- Widens a gripper's fingertip. One is clamped on each side of a 5 mm acetal core, to give a grip face about 20 mm wide.
- Datum: the finger's knuckle pivot, Y up, X away from the object.
- Two M4 bolts pass through at (3.5, 32) and (3.5, 60).
- The grip edge must be flush with the core's: X = -8 from Y = 25 to 38.5, X = -4 up to 53.5, and X = -8.3 up to 67.
- Self-adhesive rubber pads lie across core and cheeks. The adhesive does not hold on acetal, so the cheeks must hold the pads.
- Load: up to 87 N on the top pad, and knocks against table and objects.
- Four in each gripper, 3,200 a year. The same piece should fit both sides.

Holding the pads decides the material. ABS takes their adhesive, and it is tough enough for knocks close to a bolt hole. Here the lower bolt's centre is only 5.8 mm from the sloping back edge.

Sheet of 8 mm on each side of the 5 mm core makes a face 21 mm wide with a single layer a side. The cheek is milled from the sheet with through cuts only, so it can be turned over and one piece serves all four places. It must not be laser-cut: ABS melts at the edge and gives off hydrogen cyanide. A 2 mm cutter leaves a 1 mm radius in the recess's inner corners, which a 13.5 mm pad centred in the 15 mm recess all but clears.

The grip edge copies the core's two lands and recess, which gives each pad one flat seat across all three layers. The back reaches X = 11, for material behind the bolts. It is cut back at the top and bottom corners and slightly waisted in the middle. The bolt holes are 4.3 mm, enough to bring the three edges flush before the nuts are tightened.

The part in OpenSCAD (millimetres):

```openscad
// Cheek.

$fn = 96;

CHEEK_T = 8;
CLEAR = 4.3;  // M4
HALF_W = 8;
TIP_MID = 46;
TIP_L = 42;
TIP_BACK = 11;
LAND_L = 13.5;
RECESS = 4;
TIP_BOLTS = [for (way = [-1, 1]) [3.5, TIP_MID + way * 14]];
TOE_IN = 0.3;  // the upper land stands proud by what play and bending give under a pinch

// Two lands and a recess for the pads, and a waisted back.
module fingertip() {
    end = TIP_L / 2;
    recess = TIP_L / 2 - LAND_L;
    back = [
        [TIP_BACK - 5, -end], [TIP_BACK, 8 - end], [TIP_BACK, -6], [TIP_BACK - 1, -4],
        [TIP_BACK - 1, 4], [TIP_BACK, 6], [TIP_BACK, end - 7], [TIP_BACK - 2, end]
    ];
    face = [
        [-HALF_W - TOE_IN, end], [-HALF_W - TOE_IN, recess], [RECESS - HALF_W, recess],
        [RECESS - HALF_W, -recess], [-HALF_W, -recess], [-HALF_W, -end]
    ];

    difference() {
        translate([0, TIP_MID])
            polygon(concat(back, face));
        translate([TIP_BOLTS[0][0], TIP_MID])
            circle(r = 3);
        for (p = TIP_BOLTS)
            translate(p)
                circle(d = CLEAR);
    }
}

module cheek() {
    linear_extrude(height = CHEEK_T, center = true)
        fingertip();
}

cheek();
```
